- Collects the current of an end cell's four positive plates and brings it up through the battery's lid.
- Datum: centre of the underside, heights upward.
- Lugs: four, 18 x 2 mm, at 8.96 mm pitch, reaching 2.5 mm above the datum. The cell is 39.8 mm across.
- Terminal: a knurled brass insert on an axis 3 mm from the datum toward the battery's end wall. Its 12 mm shank runs from height 6 to 28, under a 16 mm head.
- Lid: an 18.5 mm hole on the same axis. Above it, an O-ring 17.5 x 3 mm lies in a 22.7 mm seat whose floor is at 10.5. The ring wants 15 to 25% squeeze.
- Loads: 5 N m on the terminal; 45 A lasting.
- Acid below the lid must never reach the brass.
- 50,000 a year.

One gravity casting in lead-tin does three jobs: it joins the lugs, forms the post and grips the terminal. The bar is 39.2 x 24 x 5 mm, so it clears the cell by at least 0.3 mm at each end.

The O-ring sets the post's diameter. It starts at 18.2 mm and narrows with 1 degree of draft, so it measures just under 18 mm at the ring. That leaves a 2.37 mm gap for the 3 mm cord, a 21% squeeze.

The brass shank acts as a core and leaves a wall of about 3 mm. The thin post then freezes before the 5 mm bar that feeds it. The shank ends 1 mm above the bar's back, so solid lead lies between brass and acid. The post stops at height 28, under the terminal's head. A torque of 5 N m on the knurl shears the lead at only about 1 MPa. A 1.5 mm radius strengthens the post's foot.

CAD program (CadQuery, mm):

```python
"""Positive post."""

from math import radians, tan
import cadquery as cq

width = 167
draft = 0.5
cells, cell_pitch = 6, 41.2  # leaves end walls of 5.9 for the gas and the push of the mats
rim_z = 194
cell_inset = 4.2
floor = 3.5
partition = 1.1
positives = 4
plate_h = 166
plate_r = 1
pos_t, neg_t, pos_grid_t = 2.8, 1.6, 2  # pasted plates at their top edges, and bare grids
lug_w, lug_in = 18, 2.5
mat_t = 1.5
strap_z, strap_l, strap_w, strap_t, cast_draft = 177, 39.2, 24, 5, 1.5
cast_r = 1.5
post_foot_d = 18.2
post_top = 205
post_draft = 1
terminal_x = 106
terminal_top = 213
terminal_chamfer = 0.4
shank_d = 12
shoulder_r = 0.4
terminal_l = 30  # the shank cores the post down to its foot, so that the post freezes before the strap that feeds it
key_d, key_w, key_depth = 10, 2, 19  # a groove and a knurl key the shank into the post
cell_xs = [(i - (cells - 1) / 2) * cell_pitch for i in range(cells)]
cell_size = (cell_pitch - partition, width - 2 * cell_inset)
plate_top = floor + mat_t + plate_h
plates = 2 * positives + 1
plate_taper = 2 * draft / plates
group_t = cell_size[0] - 2 * (rim_z - plate_top) * tan(radians(draft))
squeezed_t = (group_t - positives * (pos_t + neg_t) - neg_t) / (2 * plates)
plate_pitch = pos_t + neg_t + 4 * squeezed_t
pos_xs = [(i - (positives - 1) / 2) * plate_pitch for i in range(positives)]
lug_h = strap_z + lug_in - plate_top
flange_h = terminal_top - post_top
post_x = cell_xs[-1] - terminal_x


def lug(dx):
    """The lug of a positive grid in its group; the tapered plates stack with parallel gaps."""
    return (
        cq.Workplane("XY")
        .box(pos_grid_t, lug_w, lug_h, centered=(True, True, False))
        .edges("|X")
        .fillet(plate_r)
        .rotate((0, 0, 0), (0, 1, 0), 2 * plate_taper * dx / plate_pitch)
        .translate((dx, 0, plate_top - strap_z))
    )


def terminal_shank():
    """The origin is the middle of the face that the cable lug bears on."""
    r = shank_d / 2
    return (
        cq.Workplane("XZ")
        .moveTo(0, -terminal_l)
        .lineTo(r - terminal_chamfer, -terminal_l)
        .lineTo(r, -terminal_l + terminal_chamfer)
        .lineTo(r, -key_depth)
        .lineTo(key_d / 2, -key_depth)
        .lineTo(key_d / 2, -key_depth + key_w)
        .lineTo(r, -key_depth + key_w)
        .lineTo(r, -flange_h - shoulder_r)
        .tangentArcPoint((shoulder_r, shoulder_r), relative=True)
        .lineTo(0, -flange_h)
        .close()
        .revolve(360, (0, 0), (0, 1))
    )


# A bar as cast on the lugs, with a post round the terminal
bar = (
    cq.Workplane("XY")
    .placeSketch(cq.Sketch().rect(strap_l, strap_w).vertices().fillet(cast_r))
    .extrude(strap_t, taper=cast_draft)
)
post = (
    cq.Workplane("XY", origin=(post_x, 0, strap_t))
    .circle(post_foot_d / 2)
    .extrude(post_top - strap_z - strap_t, taper=post_draft)
)
result = (
    bar.union(post)
    .edges(cq.selectors.NearestToPointSelector((post_x, 0, strap_t)))
    .fillet(cast_r)
    .cut(terminal_shank().translate((post_x, 0, terminal_top - strap_z)))
)
for dx in pos_xs:
    result = result.cut(lug(dx))
```
